When a wheel stands in the corner of a 20 t weighing platform, one load cell could be overloaded. This part must catch the cell's free end first.

Heights are from the deck's lower face above the cell, upward positive:
- The cell's top is at -5.5 mm, with a 30 mm bore chamfered to 32 mm. It rises about 2 mm before it must be caught.
- The gap must be adjustable from 0 to 3 mm, from above, with the platform loaded.
- The deck has an M36 x 2 through-thread on the cell's axis, from +3 to +26 mm. A plug fills it from +17 mm up and is removed for setting. Below the thread is a plain mouth, 36.5 mm across.
- A side hole meets the thread at +9 mm and can take a locking screw.
- A levelling screw with a 25 mm collar stands in the middle. A 13 mm socket, about 19 mm outside, must reach it.
- Up to 75 kN.
- 120 needed yearly.

The stop shares its axis with the levelling screw, so it has to be a tube. A 29 mm bore clears the 25 mm collar by 2 mm a side and lets the socket through.

Outside it is threaded M36 x 2, so one turn changes the gap by 2 mm. At its foot a flange, 38 mm across and 2.5 mm thick, meets the cell's rim. It also stops against the deck when the gap is 3 mm. At 19 mm long the sleeve then still clears the plug by 0.5 mm.

At the thread's root 75 kN acts on a ring of 33.5 by 29 mm, about 340 MPa. I therefore turn it from 42CrMo4 and harden it. A slot across the top, 5 mm wide and 3 mm deep, takes a tubular key from above. The thread runs past the side hole at every setting, so a soft-tipped screw there can lock it.

The part in OpenSCAD (millimetres):

```openscad
// Overload stop, upright, with z = 0 on the flange's lower face, which meets the cell.
//
// BAY_Z, SEAT_Z, CELL_TOP_Z and STOP_Z are heights from the floor; BAY_Z is the deck's lower face, the brief's zero.

$fn = 96;
eps = 0.01;

LEAD_IN = 0.5;
BAY_Z = 110;
SEAT_Z = 116;
SPACER = 11.5;
CELL_TOP_Z = SEAT_Z - SPACER;
STOP_GAP = 2;
STOP_SPARE = 1;
PORT_D = 36;
STOP_D = 38;
STOP_BORE = 29;  // the bore passes the socket for the levelling screw
STOP_LENGTH = 19;
STOP_SLOT = [5, 3];  // for a tubular key, put in from above while the plug is out
STOP_Z = CELL_TOP_Z + STOP_GAP;
STOP_FLANGE = BAY_Z - STOP_SPARE - STOP_Z;

STEM_CHAMFER = 1.5;

r = PORT_D / 2;
flange = STOP_D / 2;

module stop() {
    difference() {
        // Half section of a turned piece, as [radius, z].
        rotate_extrude()
            polygon([
                [0, 0],
                [flange - LEAD_IN, 0],
                [flange, LEAD_IN],
                [flange, STOP_FLANGE],
                [r, STOP_FLANGE],
                [r, STOP_LENGTH - STEM_CHAMFER],
                [r - STEM_CHAMFER, STOP_LENGTH],
                [0, STOP_LENGTH]
            ]);

        translate([0, 0, -eps])
            cylinder(d = STOP_BORE, h = STOP_LENGTH + 2 * eps);

        translate([-STOP_D / 2, -STOP_SLOT[0] / 2, STOP_LENGTH - STOP_SLOT[1]])
            cube([STOP_D, STOP_SLOT[0], STOP_SLOT[1] + eps]);
    }
}

stop();
```
